This bracket hangs a thruster under the deck of an underwater vehicle and lets crews set its heading by hand.

Origin: on the thruster's axis, mid-clamp; y up, z toward the propeller, x = y × z. The motor tube is 54 in diameter. The deck's underside is at y 81. A pivot pin, 8 × 24, stands on the y axis, half of it in the deck.

Two M5 screws enter the deck from below, fixed in it on opposite sides of the pin. The first, at 45 radius, must lock three headings: it then lies at (x, z) = (43.9, 9.7), (45.0, 2.0) or (43.9, −9.7). The second, at 40 radius, stays in and should end the 25° swing.

The duct begins at z 16. Peak thrust is 120 N along z, peak motor torque 1.5 N m. Salt water; 200 a year.

I need a clamp, a neck and a foot in one profile, so I rout it from thick acetal plate and then machine the holes. Acetal does not corrode against the anodised tube and slides well under the deck.

The plate is 30 thick, which stops 1 short of the duct. The ring has 6 mm of wall, a 7 slit and one M4 pinch screw. The neck is 14 wide, with 12 radii into the foot. Thrust bends it along its deep side: 120 × 57 / (14 × 30² / 6) = 3.3 MPa, and motor torque adds 1.5.

The foot is 104 long and 12 thick. Three 5.2 holes give the headings, with 2.6 of material between the closest two. Opposite, a curved slot 5.5 wide takes the second screw. It is cut slightly short of 25°, so that its ends meet the screw at the outer headings. The pin is pressed 12 deep into a 7.9 hole.

The model, in OpenSCAD:

```openscad
// Vector mount.

$fn = 180;

CLEAR_4 = 4.5;
CLEAR_5 = 5.5;
DECK_Z = 372;
THRUSTER_Z = 291;
VECTORS = [45, 35, 20];
MOTOR_D = 54;
MOUNT_R = 33;
MOUNT_SLIT = 7;
MOUNT_EAR = 12;
PINCH_Y = -38;
MOUNT_HEIGHT = DECK_Z - THRUSTER_Z;
MOUNT_NECK = 14;
VECTOR_T = 30;
MOUNT_FOOT = 12;
FOOT_HALF = 52;
INDEX_R = 45;
INDEX_HOLE = 5.2;
SLOT_R = 40;
VECTOR_TRAVEL = VECTORS[0] - VECTORS[2];
MID_VECTOR = (VECTORS[0] + VECTORS[2]) / 2;
PIVOT_D = 8;
PIVOT_LENGTH = 24;
hand = 1;
eps = 0.01;

function polar(r, angle) = r * [cos(angle), sin(angle)];

function arc(r, from, to, centre = [0, 0], steps = 36) =
    [for (i = [0:steps]) centre + polar(r, from + (to - from) * i / steps)];

// A drilled hole along +z; depth is that of its full diameter.
module drill(d, depth) {
    rotate_extrude()
        polygon([[0, -eps], [d / 2, -eps], [d / 2, depth], [0, depth + 0.3 * d]]);
}

module pane(x, y, w, h, r) {
    translate([x, y])
        offset(r = r) offset(delta = -r)
            square([w, h], center = true);
}

module vector_tee() {
    offset(r = -12) offset(delta = 12) {
        translate([-MOUNT_NECK / 2, 20])
            square([MOUNT_NECK, MOUNT_HEIGHT - 20]);
        translate([-FOOT_HALF, MOUNT_HEIGHT - MOUNT_FOOT])
            square([2 * FOOT_HALF, MOUNT_FOOT]);
    }
}

// A slit ring for the motor tube, on an arm.
module motor_clamp() {
    difference() {
        offset(r = -3.5) offset(delta = 3.5) {
            circle(MOUNT_R);
            vector_tee();
            pane(0, PINCH_Y + 6, 2 * MOUNT_EAR, 26, 2);
        }
        circle(d = MOTOR_D);
        translate([0, PINCH_Y])
            square([MOUNT_SLIT, 30], center = true);
    }
}

module vector_slot() {
    swing = VECTOR_TRAVEL - (CLEAR_5 - 5.1) / SLOT_R * 180 / PI;
    start = 180 - swing / 2;
    end = 180 + swing / 2;
    r = CLEAR_5 / 2;
    polygon(concat(
        arc(SLOT_R + r, start, end),
        arc(r, end + 5, end + 175, polar(SLOT_R, end)),
        arc(SLOT_R - r, end, start),
        arc(r, start + 185, start + 355, polar(SLOT_R, start))
    ));
}

difference() {
    linear_extrude(VECTOR_T, center = true)
        motor_clamp();

    // Pinch screw
    translate([MOUNT_EAR, PINCH_Y, 0])
        rotate([0, -90, 0])
            drill(CLEAR_4, 2 * MOUNT_EAR + 3);

    // Slot, pivot and index holes, down from the top of the foot
    translate([0, MOUNT_HEIGHT, 0])
        rotate([90, 0, 0]) {
            translate([0, 0, -eps])
                linear_extrude(MOUNT_FOOT + 2 * eps)
                    vector_slot();
            drill(PIVOT_D - 0.1, PIVOT_LENGTH / 2);
            for (a = VECTORS)
                rotate(hand * (a - MID_VECTOR))
                    translate([INDEX_R, 0, 0])
                        drill(INDEX_HOLE, MOUNT_FOOT + 2);
        }
}
```
